- Closes the underside of a small indoor tracked robot and carries the posts of its equipment deck.
- Datum: x = 0 at mid-length, positive to the rear; y = 0 on the centreline.
- Two upright side plates, each 2 mm thick, stand with inner faces at y ±54. Their lower edges have notches 35.6 mm long and 2 mm deep, centred at x −70.5, 7.5 and 85.5.
- Four angle brackets, 12 mm wide, tie it to the side plates with M3 screws at x −100.5 and 43.5, y ±40.5.
- Deck posts take M3 screws at y ±25.5. They normally stand at x −71.5 and 33.5, but users may shift them lengthwise.
- The front wall's lower lip ends at x −113.8. The side plates' level lower edge ends at x 130.
- Load: 5 N down on each post in a 2 g knock.
- 1,000 a year.

Everything this plate meets joins it at floor level, so it is a flat laser-cut blank of 2 mm 6061-T6, anodised black. The thickness fills the 2 mm notches and leaves the underside flush.

The body is 108 mm wide and runs from x −113, 0.8 mm behind the front lip, to x 130. Three tabs a side, 35 mm long, enter the notches with 0.3 mm at each end and fix the plate lengthwise. The notches are open below, so the brackets carry the downward load.

Each front post stands about 33 mm from its nearest bracket screw, farther than the rear ones. If a strip only as wide as the bracket took the load, it would see 5 × 33 / (12 × 2² / 6) = 21 MPa, far below yield.

The bracket holes are 3.4 mm for M3. Two slots, 3.2 mm wide from x −85 to 78, let the posts slide to suit another deck.

The model, in OpenSCAD:

```openscad
// Floor plate.

$fn = 96;

T = 2; // this plate and the side plates, whose thickness the tabs span
M3_CLEAR = 3.4;
HULL_W = 108;
FLOOR_X = [-113, 130];
FLOOR_TABS = [-70.5, 7.5, 85.5];
FLOOR_TAB_L = 35;
FLOOR_SLOT_X = [-85, 78];
BRACKET_X = [-100.5, 43.5];
BRACKET_SCREW = 13.5;
RAIL_Y = 25.5;
RAIL_W = 3.2;

// Slot along x, from end to end over its round ends
module slot(x, w) {
    hull() {
        translate([x[0] + w / 2, 0]) circle(d = w);
        translate([x[1] - w / 2, 0]) circle(d = w);
    }
}

linear_extrude(height = T)
    difference() {
        union() {
            translate([FLOOR_X[0], -HULL_W / 2])
                square([FLOOR_X[1] - FLOOR_X[0], HULL_W]);
            for (x = FLOOR_TABS)
                translate([x, 0])
                    square([FLOOR_TAB_L, HULL_W + 2 * T], center = true);
        }
        for (side = [-1, 1]) {
            translate([0, side * RAIL_Y])
                slot(FLOOR_SLOT_X, RAIL_W);
            for (x = BRACKET_X)
                translate([x, side * (HULL_W / 2 - BRACKET_SCREW)])
                    circle(d = M3_CLEAR);
        }
    }
```
